The fixed end of a robot leg's lift wire needs a holder on top of the hip link. Measured outward from the hip axis, the link offers an M1.6 screw at 11 mm and a pip 1.6 mm across and 0.5 mm high at 8.3 mm. The wire's end is a barrel crimp 2.4 mm long and 1 mm thick, to be soldered on with its mouth 21.6 mm out and 3.3 mm to one side of the centre line, because the thigh moves within 2.3 mm of that line. The wire pulls back toward the hip with 10 N, 13 N at most, and carries pulses of 7.5 A; its tension must be adjustable by 0.4 mm either way. The yearly need is twelve.

The wire pulls the crimp back toward the screw, so the long arm beside the thigh is a strut and its thickness matters. At 1.5 × 0.5 mm and 9.8 mm free length it buckles at about 50 N (E 125 GPa), well above 13 N. At 0.3 mm it would buckle at about 11 N.

The crimp's centre lies 0.75 mm off the arm's middle plane, which bends the arm: 13 × 0.75 / 0.0625 mm³ = 156 MPa, or 240 in all as the arm bows. Hard nickel silver bears that and solders well. The lug is cut flat from sheet and can be turned over for the legs on the other side.

One closed slot, 1.7 mm wide, takes both screw and pip. It allows 0.4 mm of travel either way, and the pip keeps the lug from turning with the screw or under the offset pull. The arm's inner edge lies 2.55 mm from the centre line and, with the lug square, clears the thigh by 0.25 mm. The slot's 0.1 mm of play on screw and pip, 2.7 mm apart, lets the arm swing about 0.4 mm either way at the crimp, enough to touch the thigh. So the arm is held outward, away from the thigh, while the screw is tightened; the wire's pull turns it the same way.

CAD program (build123d, mm):

```python
"""Anchor lug. Carries the lift wire's fixed end on its arm. Its closed slot slides under the anchor screw and on the link's pip, which keeps the screw from turning it."""

from build123d import *

SCREW_HOLE = 1.7
TAKE_UP = 0.4  # each wire's slotted end slides this far either way under its screw, to set the tension
EDGE = 0.3
BOSS_X = 11
PIP_X = 8.3
ANCHOR_T = 0.5
LIFT_CRIMP_L = 2.4
TAG_W = 3.2
ANCHOR_CRIMP_X = 21.6  # the mouth of the lift wire's crimp, outward from the hip axis
ARM_Y, ARM_W, ARM_ROOT = 3.3, 1.5, (9.2, 11.8)  # the anchor lug's arm carries it there, behind the thigh, so that the wire is long enough in free air

(root_in, root_out), inner, outer, tip = ARM_ROOT, ARM_Y - ARM_W / 2, ARM_Y + ARM_W / 2, ANCHOR_CRIMP_X + LIFT_CRIMP_L
with BuildPart() as lug:
    with BuildSketch() as outline:
        with BuildLine():
            FilletPolyline((root_in, 0), (root_in, outer), (tip, outer), (tip, inner), (root_out, inner), (root_out, 0), radius=EDGE, close=True)
        make_face()
        with Locations(((PIP_X + BOSS_X) / 2, 0)):
            SlotCenterToCenter(BOSS_X - PIP_X + 2 * TAKE_UP, TAG_W)
            SlotCenterToCenter(BOSS_X - PIP_X + 2 * TAKE_UP, SCREW_HOLE, mode=Mode.SUBTRACT)
    extrude(amount=ANCHOR_T / 2, both=True)

result = lug.part
```
